Please design the housing of a guided air cylinder: 2,000 a year, low cost, 10 bar working, 15 bar proof.

Distances are from the tail face.
- A 32 mm piston seal goes in from the tail and works from 16 to 89 mm.
- A bushing closes each end: spigot 32.92 mm, with a 1.5 mm O-ring centred 9.1 mm in, and a 33.8 mm flange whose inner side lies 5.5 mm in. Inner faces are 12 mm in from each end and 86 mm apart. A 34 × 1.5 circlip sits outside each flange.
- On a 34 mm square about the bore, one diagonal takes the machine's M6 screws from either end, or long M5 cap screws right through. The other takes two 8 mm guide rods, in 8 × 10 × 12 bushes at the cup face.
- Two 1/8 taper elbows on one side feed the two ends.
- Switches slide in dovetails, 8 mm at the mouth and 13 mm at the root.

The dovetails run the full length, so I extrude the section in 6063-T6, then bore, hone and hard anodise it. Bushing positions set the length: 86 + 2 × 12 = 110 mm.

Each end steps from a 34 mm seat through a 30 degree cone, which stops the flange, to 33 mm. A 15 degree ramp then leads the seal into the 32 mm bore.

Air passages of 3 mm open at 12.5 and 92.5 mm, outside the seal's travel. The seal passes the first at assembly inside the 33 mm step.

The ports are straight 1/8-27 NPSF on a raised pad, 6 mm above the axis, which keeps 3 mm of metal to the mounting thread. That leaves a 1 mm floor at the tail, at about 22 MPa under proof pressure.

The mounting holes are 5.2 mm right through for M5, tapped M6-7H from 7 to 19 mm deep (the usual 6H allows a core of only 5.15 mm), under 9 mm counterbores for the M5 heads.

CAD program (CadQuery, mm):

```python
"""Body."""

import math
import cadquery as cq

BORE = 32
EDGE = 0.3  # broken edges
LEAD_W = 0.4
BODY_L, HALF = 110, 23.8
LOBE_FROM, LOBE_TO = 14.5, 19.5  # flat of a corner lobe
VALLEY_AT, VALLEY_H, RIB_AT, RIB_H, RIB_TIP = 10.5, 21, 6.5, 23, 1.2
CHANNEL_MOUTH, CHANNEL_ROOT, CHANNEL_FLOOR = 8, 13, 19.3  # dovetail for position switches
PAD_X, PAD_W, PAD_ROOT_W = 27.8, 32.5, 34.5  # port face
PROFILE_R = 0.6
HOLE_PITCH, CORNER_D = 34, 9
MOUNT_AT = [(-HOLE_PITCH / 2, HOLE_PITCH / 2), (HOLE_PITCH / 2, -HOLE_PITCH / 2)]
GUIDE_AT = [(HOLE_PITCH / 2, HOLE_PITCH / 2), (-HOLE_PITCH / 2, -HOLE_PITCH / 2)]
MOUNT_D = 6
MOUNT_SINK = 7
MOUNT_DEPTH = 19
MOUNT_HOLE = 5.2  # drilled right through, for a long M5 bolt (ISO 21287 asks 5.1)
SEAT_D = 34
CLIP_D = 35.7
CLIP_SLOT = 1.6
CLIP_AT = 2.6
SEAT_DEPTH, SEAT_ANGLE = 5.5, 30  # the seat ends in a cone that leads the bushing's O-ring in and stops its flange, with 0.2 of end play
SPIGOT_D, SPIGOT_DEPTH, RAMP_ANGLE = 33, 14, 15  # the piston seal passes the tail's air passage in this wider step, and meets the bore on a ramp
PORT_Y, PORT_Z = (12.5, 90), 6  # the deep straight ports keep 3 of metal to the mounting hole's thread and counterbore
PORT_D, PORT_CORE = 10, 8.7  # 1/8-27 NPSF, ASME B1.20.3: the straight port for soft metal, in which a taper fitting wedges and seals
PORT_TAP, PORT_DEPTH = 8.9, 10.4  # a bottoming tap with a lead of one pitch leaves the standard's 7.9 of full thread
PASSAGE_Y, PASSAGE_D, PASSAGE_DEPTH = (12.5, 92.5), 3, 18  # from each port's floor into the bore; no seal crosses them
BUSH_D, BUSH_L = 10, 12  # wrapped bush 8 x 10 x 12 in an H7 seat


def section(*points):
    """The half section (radius, y) of a round shape, to be revolved about y."""
    return cq.Workplane("XY").polyline(points).close()


def band(d1, d2, y, width):
    """The section of a groove or ring between two diameters, from y upward."""
    return section((d1 / 2, y), (d2 / 2, y), (d2 / 2, y + width), (d1 / 2, y + width))


def cone_length(d1, d2, angle):
    """The length of a cone from d1 down to d2, whose side leans by angle."""
    return (d1 - d2) / 2 / math.tan(math.radians(angle))


def body_outline():
    """The extruded section in x and z: three sides with a switch channel, and the port face."""
    half_side = [(LOBE_TO, HALF), (LOBE_FROM, HALF), (VALLEY_AT, VALLEY_H), (RIB_AT, RIB_H), (CHANNEL_MOUTH / 2, RIB_H),
                 (CHANNEL_MOUTH / 2, RIB_H - RIB_TIP), (CHANNEL_ROOT / 2, CHANNEL_FLOOR)]
    side = half_side + [(-u, v) for u, v in reversed(half_side)]
    half_pad = [(-HALF, LOBE_TO), (-HALF, PAD_ROOT_W / 2), (-PAD_X, PAD_W / 2)]
    pad = half_pad + [(x, -z) for x, z in reversed(half_pad)]
    return [(-u, -v) for u, v in side] + [(v, -u) for u, v in side] + side + pad


tail_face = cq.Workplane("XZ")
cup_face = cq.Workplane(cq.Plane(origin=(0, BODY_L, 0), xDir=(1, 0, 0), normal=(0, 1, 0)))
port_face = cq.Workplane(cq.Plane(origin=(-PAD_X, 0, PORT_Z), xDir=(0, 1, 0), normal=(-1, 0, 0)))
cone_end, ramp_end = SEAT_DEPTH + cone_length(SEAT_D, SPIGOT_D, SEAT_ANGLE), SPIGOT_DEPTH + cone_length(SPIGOT_D, BORE, RAMP_ANGLE)
seat = section((0, 0), (SEAT_D / 2, 0), (SEAT_D / 2, SEAT_DEPTH), (SPIGOT_D / 2, cone_end), (SPIGOT_D / 2, SPIGOT_DEPTH), (BORE / 2, ramp_end), (0, ramp_end))

outline = body_outline()
profile = (
    cq.Sketch()
    .polygon(outline + outline[:1])
    .vertices()
    .fillet(PROFILE_R)
    .reset()
    .circle(BORE / 2, mode="s")
    .push(GUIDE_AT)
    .circle(CORNER_D / 2, mode="s")
    .reset()
    .push(MOUNT_AT)
    .circle(MOUNT_HOLE / 2, mode="s")
    .reset()
)
body = cq.Workplane("XZ").placeSketch(profile).extrude(-BODY_L)

# both ends are machined alike
for cut in (seat, band(SEAT_D, CLIP_D, CLIP_AT, CLIP_SLOT)):
    tool = cut.revolve(360, (0, 0, 0), (0, 1, 0))
    body = body.cut(tool).cut(tool.mirror("XZ", (0, BODY_L / 2, 0)))
for face, side in ((tail_face, 1), (cup_face, -1)):
    mounts = [(x, side * z) for x, z in MOUNT_AT]
    guides = [(x, side * z) for x, z in GUIDE_AT]
    body = (
        body.copyWorkplane(face)
        .pushPoints(mounts)
        .cboreHole(MOUNT_D, CORNER_D, MOUNT_SINK, MOUNT_DEPTH)
        .copyWorkplane(face)
        .pushPoints(mounts + guides)
        .cskHole(CORNER_D, CORNER_D + 2 * EDGE, 90, MOUNT_SINK)
    )

body = (
    body.copyWorkplane(cup_face)
    .pushPoints([(x, -z) for x, z in GUIDE_AT])
    .cskHole(BUSH_D, BUSH_D + 2 * LEAD_W, 60, BUSH_L)
    .copyWorkplane(port_face)
    .pushPoints([(y, 0) for y in PORT_Y])
    .cboreHole(PORT_CORE, PORT_D, PORT_TAP, PORT_DEPTH)
    .copyWorkplane(port_face)
    .pushPoints([(y, 0) for y in PASSAGE_Y])
    .hole(PASSAGE_D, PASSAGE_DEPTH)
)

result = body
```
